A survey airplane's payload rides on a tray that is screwed up into the fuselage from below. At each end of the bay, one of these parts joins the tray to an upright plywood wall 3 mm thick, and also stops the payload from sliding fore and aft. The tray's top lies flat against its underside; the two M3 screws come up 24 mm either side of the centre line and 9 mm from the wall's face. The wall offers two slots, 18.2 x 3.2 mm, centred 18 mm either side of the same line, with their lower edges level with the tray's top to within 0.1 mm. A payload 122 mm long must fit between the two parts, with the walls 152 mm apart. At 4 g the tray pulls with 60 N, shared by both ends. Make 6,000 a year.

Half of 60 N, 9 mm from the wall, is a moment of 270 N mm. That is small enough for a flat strip of 3 mm plywood, laser-cut with its tabs in one outline.

Two tabs, each 18 mm wide, go 3 mm into the wall and end flush with its far face. At their roots the section modulus is 36 x 3² / 6 = 54 mm³, so the stress is 5 MPa even if the glued edge between them carries nothing.

The strip is 68 mm wide and stands 14 mm out from the wall. Two of them leave 152 - 28 = 124 mm for the payload. The 4.2 mm holes take drive-in tee nuts from above. Their flanges bear on the top face, so the tray's pull presses them into the wood, and nobody has to hold a nut inside the bay.

CAD program (FreeCAD, mm):

```python
"""Tray ledge. One is tabbed into each former. The tray is screwed up against them, and they stop the payload fore and aft."""

import FreeCAD as App
import Part
from FreeCAD import Vector

PLY = 3
TAB = 18
TAB_X = 18
LEDGE_SIZE = (68, 14)
LEDGE_NUT = (24, 9)

ledge_plate = Part.makeBox(LEDGE_SIZE[0], LEDGE_SIZE[1], PLY, Vector(-LEDGE_SIZE[0] / 2, 0, 0))
tabs = [Part.makeBox(TAB, 2 * PLY, PLY, Vector(x - TAB / 2, -PLY, 0)) for x in (TAB_X, -TAB_X)]
ledge_plate = ledge_plate.multiFuse(tabs).removeSplitter()
for x in (LEDGE_NUT[0], -LEDGE_NUT[0]):
    ledge_plate = ledge_plate.cut(Part.makeCylinder(2.1, PLY + 2, Vector(x, LEDGE_NUT[1], -1)))

result = ledge_plate
Part.show(result)
```
